This is the floor of a wheeled laser cabinet, between two 2 mm steel side walls 544 mm apart and 724 mm deep, with a 52 kg chiller standing on it. From the middle of the front edge, four castors are centred at x = ±220, y = 80 and 650 mm, each with four M6 x 10 screws at 64 mm spacing through a 4 mm plate, and the chiller's 4 mm base has M6 x 10 screws at x = ±150, y = 85 and 645. On rough ground a single wheel, which trails 20 mm from its castor's centre, can take 1,100 N; 120 cabinets are built a year.

The wheels' loads have to reach thin walls, so the floor is one flat plate of S235, 6 mm thick, laser-cut to 544 x 724 mm and welded in. Taken as a cantilever from the wall, a wheel acts up to 72 mm out: 1,100 x 72 / (84 x 6² / 6) = 157 MPa over the castor plate's width. By the same sum 4 mm would reach 354 MPa and yield. The thickness also suits the screws: 10 mm less the 4 mm plates leaves 6 mm of thread, so their tips end flush and nothing stands up under the chiller. All twenty holes are tapped straight into the plate, which saves nuts that no one could reach later.

The model, in CadQuery:

```python
"""Cabinet floor. Its front edge lies at y = -170, so each y here is 170 less than its distance from that edge."""

import cadquery as cq


def corners_of(wide, deep, x=0, y=0):
    return [(x + i * wide / 2, y + k * deep / 2) for i in (-1, 1) for k in (-1, 1)]


SMALL_CASTOR = dict(holes=64)
CABINET = dict(half=274, front=-170, rear=554, t=2, floor=6, castors=corners_of(440, 570, 0, 195))
CABINET["unit_screws"] = corners_of(300, 560, 0, 195)


def drilled(spots, d, depth):
    return cq.Workplane("XY").pushPoints(spots).circle(d / 2).extrude(depth)


c = CABINET
part = cq.Workplane("XY", origin=(0, c["front"], 0)).box(
    2 * (c["half"] - c["t"]), c["rear"] - c["front"], c["floor"], centered=(True, False, False)
)
castor_screws = [p for at in c["castors"] for p in corners_of(SMALL_CASTOR["holes"], SMALL_CASTOR["holes"], *at)]
part = part.cut(drilled(castor_screws + c["unit_screws"], 6, c["floor"]))

result = part
```
